- One of two blades on a drone's lift rotor that turns anticlockwise, seen from above.
- Datum: the blade's pivot, 24 mm from the rotor's axis; x toward the tip, z = 0 at the middle of the root.
- Pivot: upright 12 mm post, with 24 mm washers 6.2 mm apart above and below the root.
- The blade swings more than 120° either way to stow. A 10 mm pillar stands on the rotor's axis, and the motor's top lies 16 mm below z = 0.
- Lift for each blade: 33 N at 2,600 rpm, 75 N at 3,900 rpm.
- The tip must stay within 400 mm of the rotor's axis.
- Spray, sun and grit; damaged blades are replaced in the field.
- 4,000 a year, closely alike in weight.

Alike weight and a twisted shape both point to a mould. I choose PA6 with 30 % glass, injected from the root.

The tip is 366 mm from the pivot, which makes a 780 mm rotor. The chord is widest, 70 mm, at x = 110 and narrows outward. Pitch falls from about 16° there to 9° at the tip, because the outer part moves faster. The leading edge faces +y, the way this rotor turns.

The root is a 32 mm disc, 6.2 mm thick, which clears the pillar by 3 mm as it swings. Its 12.24 mm hole turns freely on the post.

At 3,900 rpm a blade of 0.08 kg, with its centre about 0.17 m from the axis, pulls 0.08 × 0.17 × 408² = 2.3 kN. The pull alone is worst beside the hole: 2.3 kN / 122 mm² = 19 MPa. Lift adds bending in the shank, which is therefore blunt and 6 mm thick. Pull and bending together make about 35 MPa there at full thrust. Beside the hole 19 MPa is only the mean: where an eye hangs on a post, the stress at the hole's sides peaks at about three times that, 57 MPa, so the hole is loaded harder than the shank. The fatigue life of both is still to be tested.

CAD program (FreeCAD, mm):

```python
"""Blade CCW."""

import FreeCAD as App
import Part
from FreeCAD import Vector

BLADE_ROOT = 6.2
BLADE_ROOT_D = 32
BLADE_POST = 12
BLADE_ROWS = [(5, 14.5, -14.5, 0, 0, 6), (28, 16.5, -19, 1, -2, 6), (60, 20, -35, 4, -10, 5.6), (110, 24, -46, 6, -14, 4.5),
              (170, 23, -43, 6, -12, 4), (240, 20, -35, 6, -7, 3.4), (305, 15, -27, 6, -2, 2.6), (345, 10, -20, 6, 1, 2),
              (366, 1, -15, 6, 3.5, 1.5)]
BLADE_EDGE, CHORD_STEPS = 0.9, [0.0, 0.15, 0.4, 0.7, 1.0]
SHANK_EDGES = dict(zip(BLADE_ROWS, (5, 4, 1.6)))  # the shank is blunt: its stress is about 20 MPa hovering and 35 at full thrust


def aerofoil(row, side):
    """Points from the leading to the trailing edge: the back (1), the camber line (0) or the face (-1)."""
    x, lead, trail, high, low, thick = row
    edge = SHANK_EDGES.get(row, BLADE_EDGE)
    return [Vector(x, lead + (trail - lead) * u,
                   high + (low - high) * u + full * (lead - trail - 12) / 40 * (x > BLADE_ROOT_D) + side * (edge + (thick - edge) * full) / 2)
            for u, full in ((0, 0), (0.1, 0.65), (0.35, 1), (0.7, 0.65), (1, 0))]


def make_spline(points):
    curve = Part.BSplineCurve()
    curve.interpolate(Points=points, Parameters=CHORD_STEPS)
    return curve.toShape()


def make_blade_ccw():
    sections = []
    for row in BLADE_ROWS:
        back, face = aerofoil(row, 1), aerofoil(row, -1)
        curves = [make_spline(points) for points in (back, face)]
        sections.append(Part.Wire([curves[0], Part.makeLine(back[-1], face[-1]), curves[1], Part.makeLine(face[0], back[0])]))
    blade = Part.makeLoft(sections, True, False, False, 8)
    root = Part.makeCylinder(BLADE_ROOT_D / 2, BLADE_ROOT, Vector(0, 0, -BLADE_ROOT / 2))
    root.rotate(Vector(0, 0, 0), Vector(0, 0, 1), 180)
    hole = Part.makeCylinder(BLADE_POST / 2 + 0.12, 2 * BLADE_ROOT, Vector(0, 0, -BLADE_ROOT))
    return blade.fuse(root).removeSplitter().cut(hole)


result = make_blade_ccw()
Part.show(result)
```
